The seat of a gas regulator sits in a 9.0 mm pocket of a steel retainer, against a flat roof with a 2.6 mm hole; 2 mm below the roof it meets the end of a holder with a 7 mm bore. A steel poppet closes it from below with a 120 degree cone, 5 mm across at its base, whose 1.5 mm nose passes up through seat and roof; it opens by 0.5 mm. Below is pure nitrogen at up to 207 bar, above it 11 bar at most, and a spring adds 23 N. The seat should pass 150 standard L/min with 20 bar below, yet gas force on the closed poppet should stay small because it disturbs the outlet pressure. Yearly need: 1,000.

Two wishes pull against each other: a wide hole for flow and a narrow one for a steady outlet. I take 2.5 mm. Round the nose that leaves 3.1 mm², which passes nearly 500 L/min at 20 bar before other losses, and the gas force at the hole's edge is 4.9 mm² × 20.7 = 102 N.

PCTFE seals at this pressure without rubber's outgassing, and a disc this simple is turned from rod. The lower face has a mouth from 3.8 to 2.5 mm at the poppet's own 120 degrees, so the cone rests on a band and not an edge. With gas acting to the middle of the band, 184 N on 6.4 mm² is about 29 MPa.

The disc is 2 mm thick and fills the pocket's height, so the steel roof backs the band. Its 9.09 mm outside is a press fit, with a 0.3 mm chamfer on the edge that enters first.

The model, in CadQuery:

```python
"""Regulator seat."""

from math import radians, tan
import cadquery as cq

EDGE = 0.3
DISC_D, DISC_T, DISC_PRESS = 9, 2, 0.09  # the seat is pressed in; the gas presses it on against the retainer's roof, which backs its cone
ORIFICE, SEAT_MOUTH, CONE_SLOPE = 2.5, 3.8, tan(radians(30))
MOUTH_H = CONE_SLOPE * (SEAT_MOUTH - ORIFICE) / 2

seat_r = (DISC_D + DISC_PRESS) / 2

result = (
    cq.Workplane("XZ")
    .moveTo(SEAT_MOUTH / 2, 0)
    .lineTo(seat_r, 0)
    .lineTo(seat_r, DISC_T - EDGE)
    .lineTo(seat_r - EDGE, DISC_T)
    .lineTo(ORIFICE / 2, DISC_T)
    .lineTo(ORIFICE / 2, MOUTH_H)
    .close()
    .revolve(360, (0, 0, 0), (0, 1, 0))
)
```
